One half of the case round a drone's leg drive. Datum: leg pivot, in the joint plane with the other half; x outboard, y up, mm. Depths count from that plane.
- Leg pin: 4 across, 11 deep. The leg's clevis is 7.5 deep; its tail sweeps radius 15.4.
- Gear motor: 10 x 12, 24 long, axis x = -10, front at y = 15.5. Its M3 screw ends in a 5 mm cup with its floor at y = -17.2.
- Nut pivots: 4.5 across, 11.5 deep, travelling y = ±8.4 at x = -10; the case must guide and stop them.
- Two switches, 6.2 x 8.2 x 2.7, at x = -17.2, y = ±6.4, half in each part.
- Frame seat: y = 52.1, ST2.9 screws from above at x = -4 and 2.8, depth 6.5.
- Landing: 317 N sideways on this guide; 756 N down on the cup and 1110 N on the leg pin, both shared.
- Room: depth 18; above y = 14, depth 10.7 and x = -19.3 to 6.4. Inboard of x = -20.7 the hull's keel reaches down to y = 10.5, with its edge rounded to 3.5.
- Leads of motor and switches leave at the top, through a slot in the frame: x = -9.5 to -0.5, depth 2.2.
- 12,000 a year.

Landing loads end in this shell, so it is moulded in PA6-GF30. The drive lies in pockets open to the joint plane, and the other half closes over it. Only the two screw holes in the top need a slide.

The body is 10.4 mm deep, inside the 10.7 mm allowed. The leg's room takes 7.8 mm and leaves a 2.6 mm wall. The nut's pivots reach deeper, so a rib outside the wall carries their guide to 11.7 mm, with a 1.5 mm floor. Each pivot bears over 3.4 x 4.5 mm: 317 N gives 21 MPa. The slot's ends stop the nut.

The cup stands on solid material at the foot. Over its 5 mm face, 756 N makes 39 MPa, shared by both halves.

The leg pin is held in a boss that stands out past the wall. Each half takes 555 N from it over 2.9 x 4 mm: 48 MPa, the highest pressure here, and about half of the 100 MPa or so that damp PA6-GF30 stands. Two ST2.2 screws join the halves, with their heads sunk 3.4 mm. Hollows from outside thin the heavy corners.

The model, in build123d:

```python
"""Retract cover. Half of a retract's case: x outboard, y up, the joint face on z = 0. The front half has the screws' heads.."""

import math
from build123d import *

DRAFT = 1
RIB_DRAFT = 0.6
PILOT_D = 1.8
CLEAR_D = 2.4
WELL_D = 4.8
RETRACT_SEAT_Z = 1.1
LEG_PIVOT = (48, -51)
LEG_SWING = 80
SCREW_U = -10
NUT_V = SCREW_U * math.tan(math.radians(LEG_SWING / 2))
GEARBOX_V = 15.5
TIP_V = -16
CUP_D = 5
CUP_FLOOR = 1.2
CASE_U, CASE_T, CASE_ROOM, MOTOR_ROOM, CASE_SCREW_W = (-22.5, 6), 10.4, 7.8, 6.1, 7
LEG_PIN_D, LEG_PIN_L = 4, 22  # ISO 2338; pin, nut, guides and tail are sized for a landing at 15 g, 990 N on the nut
CASE_TOP = RETRACT_SEAT_Z - LEG_PIVOT[1]
CASE_SCREWS, CASE_MOUNTS, CASE_MOUNT_W, CASE_LEAD_U = [(2.2, 20), (-16, -16.5)], (-4, 2.8), 6.5, -5
MOUNT_PILOT_D = 2.4
SWITCH_U = -17.2
SWITCH = (6.2, 8.2, 2.7)
SWITCH_V = 6.4
TRUNNION_D = 4.5
TRUNNION_HALF = 11.5
GUIDE_WALL, GUIDE_FLOOR = 2.2, 1.5  # a rib on each case half holds the nut's guide


def outline(points, radius=0):
    """A closed outline with rounded corners."""
    turn = sum(a[0] * b[1] - a[1] * b[0] for a, b in zip(points, [*points[1:], points[0]]))
    with BuildSketch() as sketch:
        Polygon(*(points if turn > 0 else points[::-1]), align=None)
        if radius:
            fillet(sketch.vertices(), radius)
    return sketch.sketch


def panel(x0, x1, y0, y1, radius=0):
    return outline([(x0, y0), (x1, y0), (x1, y1), (x0, y1)], radius)


def drafted(sketch, z0, z1, angle=DRAFT):
    """The sketch raised or sunk from z0 to z1, narrowing on the way by the draft angle."""
    solids = []
    for face in sketch.faces():
        solid = Solid.extrude(face, (0, 0, abs(z1 - z0)))
        if angle:
            solid = solid.draft([f for f in solid.faces() if abs(f.normal_at().Z) < 0.5], Plane.XY, angle)
        solids.append(Pos(0, 0, z0) * (solid if z1 > z0 else solid.mirror(Plane.XY)))
    return solids[0] if len(solids) == 1 else Compound(solids)


def post(x, y, d, z0, z1, angle=RIB_DRAFT):
    """A round boss or core pin, d across at z0 and narrowing toward z1."""
    plane, high = Plane((x, y, z0), x_dir=(1, 0, 0), z_dir=(0, 0, z1 - z0)), abs(z1 - z0)
    return Solid.make_cone(d / 2, d / 2 - high * math.tan(math.radians(angle)), high, plane) if angle else Solid.make_cylinder(d / 2, high, plane)


def rod(d, start, end, angle=0):
    """The same between two points."""
    way = Vector(end) - Vector(start)
    return Plane(start, z_dir=way).location * post(0, 0, d, 0, way.length, angle)


def case_mount_pins(reach=0):
    """Pilot holes in the top of a case half."""
    return [rod(MOUNT_PILOT_D, (u, CASE_TOP - 7.2, CASE_MOUNT_W), (u, CASE_TOP + reach, CASE_MOUNT_W), -0.5) for u in CASE_MOUNTS]


def case_plan():
    inboard, outboard = CASE_U
    with BuildSketch() as plan:
        add(outline([(-19, CASE_TOP), (-19, 14), (inboard, 10.5), (inboard, -14), (-17.5, -20), (-5.5, -20), (-4.5, -8.5), (1, -7), (outboard, -4), (outboard, CASE_TOP)]))
        fillet(plan.vertices().filter_by(lambda v: v.Y < 0), 3)
    return plan.sketch


def guide_plan(grow=0):
    half = TRUNNION_D / 2 + 0.1 + grow
    return panel(SCREW_U - half, SCREW_U + half, NUT_V - half, half - NUT_V, half - 0.1)


def case_pockets(front):
    """All that is sunk into the joint face of a case half."""
    sweep, motor_top = 16.8, GEARBOX_V + 24
    with BuildSketch() as room:
        Circle(sweep)
        add(panel(-20, 20, -14, GEARBOX_V - 1.5), mode=Mode.INTERSECT)
        add(panel(-6.2, 20, -25, GEARBOX_V - 1.5))
    return [drafted(room.sketch, 0, CASE_ROOM, RIB_DRAFT),
            drafted(panel(SCREW_U - 5.15, SCREW_U + 5.15, GEARBOX_V - 0.25, motor_top + 0.15), 0, MOTOR_ROOM, RIB_DRAFT),  # N20 gear motor
            drafted(guide_plan(), CASE_ROOM - 1, TRUNNION_HALF + 0.2, 0),  # guide of the nut; its ends stop the leg
            drafted(panel(-1.9, 4.2, 24.5, CASE_TOP - 8.8, 1.5), 0, CASE_T - 1.6), drafted(panel(-1.7, 4, CASE_TOP - 12, CASE_TOP - 1.6, 1), 0, CASE_MOUNT_W - 2.9),
            drafted(panel(-3.2, -1.2, GEARBOX_V + 0.3, 23, 0.8), 0, CASE_T - 2.5),
            rod(4.4, (SCREW_U, 10, 0), (SCREW_U, GEARBOX_V + 1, 0)),
            rod(CUP_D + 0.1, (SCREW_U, -8, 0), (SCREW_U, TIP_V - CUP_FLOOR, 0)),  # seat of the thrust cup
            drafted(panel(-17.6, -3.5, motor_top, motor_top + 3.6), 0, 4.6, RIB_DRAFT),
            drafted(panel(CASE_LEAD_U - 1.8, CASE_LEAD_U + 1.8, motor_top + 2, CASE_TOP + 1), 0, 2.2, 0),
            drafted(outline([(-17.6, motor_top + 1), (-17.6, 13.9), (-21.4, 10), (-21.4, -8), (-19.8, -8), (-19.8, 9.3), (-16.2, 12.9), (-16.2, motor_top + 1)]), 0, 2.2, 0),  # way of the switches' leads
            *[drafted(panel(SWITCH_U - SWITCH[0] / 2 - 0.1, SWITCH_U + SWITCH[0] / 2, v - SWITCH[1] / 2 - 0.1, v + SWITCH[1] / 2 + 0.1), 0, SWITCH[2] / 2, 0) for v in (-SWITCH_V, SWITCH_V)],
            drafted(panel(SWITCH_U + 2, SCREW_U, -SWITCH_V - 3.6, SWITCH_V + 3.6), 0, SWITCH[2] / 2, 0),  # blunts the switches' ledges
            post(0, 0, LEG_PIN_D + 0.05, 0, LEG_PIN_L / 2 + 0.2, 0),
            *[post(u, v, CLEAR_D, 0, CASE_SCREW_W, 0) if front else post(u, v, PILOT_D + 0.1, 0, CASE_SCREW_W) for u, v in CASE_SCREWS]]


front = True

hollows = [outline([(-21, -12.6), (-14.3, -12.6), (-18, -5), (-18, 5), (-16, 9.8), (-12.4, 13.9), (-17.2, 13.9), (-21, 10)], 0.5), panel(-17.2, -7.4, CASE_TOP - 6.6, CASE_TOP - 1.8, 1)]
shallow = [drafted(panel(-17.2, -5, GEARBOX_V + 0.2, CASE_TOP - 8.4, 1), CASE_T, MOTOR_ROOM + 1.6), drafted(outline([(-12.3, -18.4), (-7.6, -18.4), (-7.6, -16), (-12.3, -13.4)], 0.5), CASE_T, CUP_D / 2 + 2),
           drafted(panel(-2.6, 1.4, CASE_TOP - 7.2, CASE_TOP - 1.6, 1), CASE_T, CASE_MOUNT_W + 2.5)]
with BuildPart() as case:
    add([drafted(case_plan(), 0, CASE_T, RIB_DRAFT), post(0, 0, LEG_PIN_D + 5, CASE_T, LEG_PIN_L / 2 + 1.4, 10), drafted(guide_plan(GUIDE_WALL), CASE_T, TRUNNION_HALF + 0.2 + GUIDE_FLOOR, 3)])
    add([*case_pockets(front), *case_mount_pins(), *shallow, *[drafted(hollow, CASE_T, 3.4) for hollow in hollows]], mode=Mode.SUBTRACT)
    add([post(u, v, WELL_D - 0.1, CASE_T, CASE_SCREW_W) for u, v in CASE_SCREWS], mode=Mode.SUBTRACT)
    if not front:
        mirror(about=Plane.XY, mode=Mode.REPLACE)

result = case.part
```
